This part keeps rain out of a drone's speed controller bay, between a cast housing and its flat cover, which is drawn up metal to metal by four M2.5 screws. From the motor axis the bay's opening runs from x = -35 to 29 and y = -19 to 19, with 7 mm corners at the -x end, corners cut from (25.2, ±19) to (29, ±12.6) and rounded 3 mm at the other, and the wall bulging inward at 4.3 mm radius round each screw at (±17.8, ±20.5), blended by 1.6 mm. The seat round the opening is 1.6 mm wide and 1.15 mm deep under the closed cover, whose rib stands 0.25 mm inside the opening; the bay gets warm, the cover is reopened for service, and we build 5,000 a year.

A flat ring that follows the opening does this, provided it is squeezed enough and has somewhere to go. I make it 1.5 mm thick in the 1.15 mm seat, a squeeze of 23%.

Rubber doesn't shrink in volume, so the width matters as much. The ring is 1.15 mm wide, from 0.25 to 1.4 mm outside the opening's edge. Its section of 1.7 mm² lies in a space 1.85 by 1.15 mm, or 2.1 mm², between the cover's rib and the seat's outer wall. That is about 80% full, so the cover can still close onto metal.

Silicone stands the bay's warmth and recovers when the cover is reopened. The ring is pressed in a two-plate mould, parted on its top edge. A ring this narrow, with four inward bulges, would be hard to cut cleanly from sheet and would waste the middle.

CAD program (FreeCAD, mm):

```python
"""Gasket."""

import math
import FreeCAD as App
import Part
from FreeCAD import Vector

RIB_X = 17.8
BAY_X = (-35, 29)
BAY_Y = 19
BAY_CORNER = (25.2, 12.6)
BAY_R = 7
BAY_BULGE = 4.3
COVER_SCREWS = [(i * RIB_X, j * 20.5) for i in (-1, 1) for j in (-1, 1)]
GASKET_W = 1.6
GASKET_T = 1.5


def rounded(arcs):
    """A closed face from arcs (x, y, radius, start angle, end angle) joined by lines."""
    curves = []
    for x, y, radius, start, end in arcs:
        curves.append([
            Vector(x + radius * math.cos(t), y + radius * math.sin(t), 0)
            for t in (start, (start + end) / 2, end)
        ])
    edges = []
    for points, following in zip(curves, curves[1:] + curves[:1]):
        edges.append(Part.Arc(*points).toShape())
        if points[2].distanceToPoint(following[0]) > 1e-6:
            edges.append(Part.makeLine(points[2], following[0]))
    return Part.Face(Part.Wire(edges))


def both_sides(half):
    return half + [(x, -y, r, -end, -start) for x, y, r, start, end in reversed(half)]


def bay_plan(grow=0):
    """The controller bay seen from above, grown outward."""
    up = math.pi / 2
    half = [(BAY_X[0] + BAY_R, BAY_Y - BAY_R, BAY_R + grow, math.pi, up)]

    # cover screw bulges, with their mouths rounded
    r = 1.6
    for x, y in COVER_SCREWS:
        if y > 0:
            dy = y - (BAY_Y - r)
            dx = math.sqrt((BAY_BULGE + r) ** 2 - dy ** 2)
            a = math.atan2(dy, dx)
            half += [
                (x - dx, BAY_Y - r, r + grow, up, a),
                (x, y, BAY_BULGE - grow, math.pi + a, 2 * math.pi - a),
                (x + dx, BAY_Y - r, r + grow, math.pi - a, up),
            ]

    # slanted corner
    r = 3
    turn = math.atan2(BAY_Y - BAY_CORNER[1], BAY_X[1] - BAY_CORNER[0])
    normal = up - turn
    half += [
        (BAY_CORNER[0] - r * math.tan(turn / 2), BAY_Y - r, r + grow, up, normal),
        (BAY_X[1] - r, BAY_CORNER[1] - r * math.tan(normal / 2), r + grow, normal, 0),
    ]
    return rounded(both_sides(half))


outer = bay_plan(GASKET_W - 0.2).extrude(Vector(0, 0, GASKET_T))
inner = bay_plan(0.25).extrude(Vector(0, 0, GASKET_T))
gasket = outer.cut(inner)

result = gasket
Part.show(result)
```
